- Keeps a gear wheel and a ball bearing apart on a gearbox's output shaft, and passes thrust between them.
- Shaft: 45 mm, ground to k6.
- Gap to fill: 12 mm.
- On one side, the wheel's hub, 80 mm across, its 50 mm bore chamfered 1 mm and cut by a 14 mm keyway. On the other, the bearing's inner ring, 57.8 mm outside; the balls and cage beyond it must stay free.
- Thrust up to 1.7 kN. It turns with the shaft at 190 rpm, in oil.
- 1,500 a year.

This is a plain ring in compression, so its faces matter more than its strength. It is turned from C45 tube: parted off, then faced so that both ends are parallel and don't tilt the bearing.

The outside is 57 mm, just inside the inner ring's 57.8 mm. The ring is backed over nearly its full height, and nothing touches the cage. The 45.1 mm bore slides over the ground seat without a press, since the wheel and the bearing already fix its place.

All corners have 0.5 mm chamfers, which ease it onto the shaft and keep burrs off the faces. The flat that remains is about 790 mm², but the hub touches it only from 52 to 56 mm across, less the keyway: about 310 mm². There 1.7 kN makes some 5.5 MPa, still very little for steel.

The model, in OpenSCAD:

```openscad
// Output spacer.

$fn = 180;

CHAMFER = 1;
SPACER_2 = [45.1, 57, 12];

module make_spacer(inside, outside, length) {
    c = CHAMFER / 2;
    rotate_extrude()
        polygon([
            [inside / 2 + c, 0],
            [outside / 2 - c, 0],
            [outside / 2, c],
            [outside / 2, length - c],
            [outside / 2 - c, length],
            [inside / 2 + c, length],
            [inside / 2, length - c],
            [inside / 2, c]
        ]);
}

make_spacer(SPACER_2[0], SPACER_2[1], SPACER_2[2]);
```
